Air at up to 1.0 MPa acts on this piston from either side, in a 20.025 mm bore. Positions are from its front face with the rod in.

- Front face: rests on a magnet holder's hub, 12.8 mm across.
- Rod: stem 6.02 mm js5, to be pressed in airtight. Its hollow end, with a lip 0.76 mm thick, is then flared by an orbital tool that needs a 10 mm opening.
- The flare is a 90 degree cone, 7.8 mm at its wide end; its rim stands 0.5 mm beyond that.
- Bore's end wall, the stop: at 9.3 mm. A wider run-out in the bore begins at 6.9, and a 1.5 mm air drilling enters at 7.8.
- Seal 20 x 14 x 2.3 and split wear ring 20 x 18 x 2; neither may enter the run-out.
- Blows of about 3 kN at both ends of the stroke.
- Keep it light: it is stopped at 500 mm/s.
- Quantity: 30,000 a year.

I turn it from 6061-T6, with lands, grooves and the reamed hole in one clamping so that seal and rod run true. The hole is 6 H6, which leaves the stem 0.009 to 0.023 mm tight.

At 19.7 mm across, the body clears the bore by 0.16 mm all round, so the wear ring does the guiding. The seal groove runs from 1.1 to 3.6 mm and the wear ring's from 4.4 to 6.6, both short of the run-out.

Behind them the piston is relieved to 18.4 mm, which lets air in from the drilling. It lands on a boss 13 mm across and 0.5 mm high, so that air reaches the face around it. The boss's land is 54 mm², or 55 MPa in a 3 kN blow.

Inside the boss, a pocket 10 mm wide and 1 mm deep admits the tool. A 90 degree countersink, 7.8 mm at its mouth, takes the flare and keeps its rim 0.5 mm below the stop face.

The model, in build123d:

```python
"""Piston."""

from build123d import *

bore_d = 20
stroke = 15
travel = stroke + 0.3  # the stroke is 15 +1/0; its lengths stray by 0.25 together and the anodising takes 0.05
lead_in = 0.3
body_l = 46.5
rear_wall = 4
bore_depth = body_l - rear_wall
collar_end = 11.5
relief_d, relief_l = 18.4, 2  # lets the air round collar and piston
stop_d, stop_h = 13, 0.5  # bosses that land on collar and rear wall
holder_at = collar_end + travel
holder_l = 6.4
piston_at = holder_at + holder_l
piston_l = bore_depth - piston_at
piston_d, piston_hole = 19.7, 6
seal_id = 14
seal_at, seal_groove_w = 1.1, 2.5
wear_id = 18
wear_at, wear_groove_w = 4.4, 2.2
pocket_d, pocket_depth = 10, 1  # room for the staking tool
stake_h = 0.9  # countersunk at 90 degrees for the rod's flare
stake_d = piston_hole + 2 * stake_h

back = piston_l - stop_h
pocket_floor = piston_l - pocket_depth
with BuildPart() as piston:
    with BuildSketch(Plane.XZ) as half:
        Polygon(
            (piston_hole / 2, 0),
            (piston_d / 2, 0),
            (piston_d / 2, piston_l - relief_l),
            (relief_d / 2, piston_l - relief_l + (piston_d - relief_d) / 2),
            (relief_d / 2, back),
            (stop_d / 2 + stop_h, back),
            (stop_d / 2, piston_l),
            (pocket_d / 2, piston_l),
            (pocket_d / 2, pocket_floor),
            (stake_d / 2, pocket_floor),
            (piston_hole / 2, pocket_floor - stake_h),
            align=None,
        )
        chamfer(half.vertices().group_by(Axis.Y)[0], lead_in)
        chamfer(half.vertices().sort_by_distance((relief_d / 2, back))[0], lead_in)
        # Grooves for the piston seal and the wear ring
        for root_d, at, width in ((seal_id, seal_at, seal_groove_w), (wear_id, wear_at, wear_groove_w)):
            with Locations((root_d / 2, at)):
                Rectangle(bore_d / 2, width, align=Align.MIN, mode=Mode.SUBTRACT)
    revolve(axis=Axis.Z)

result = piston.part
```
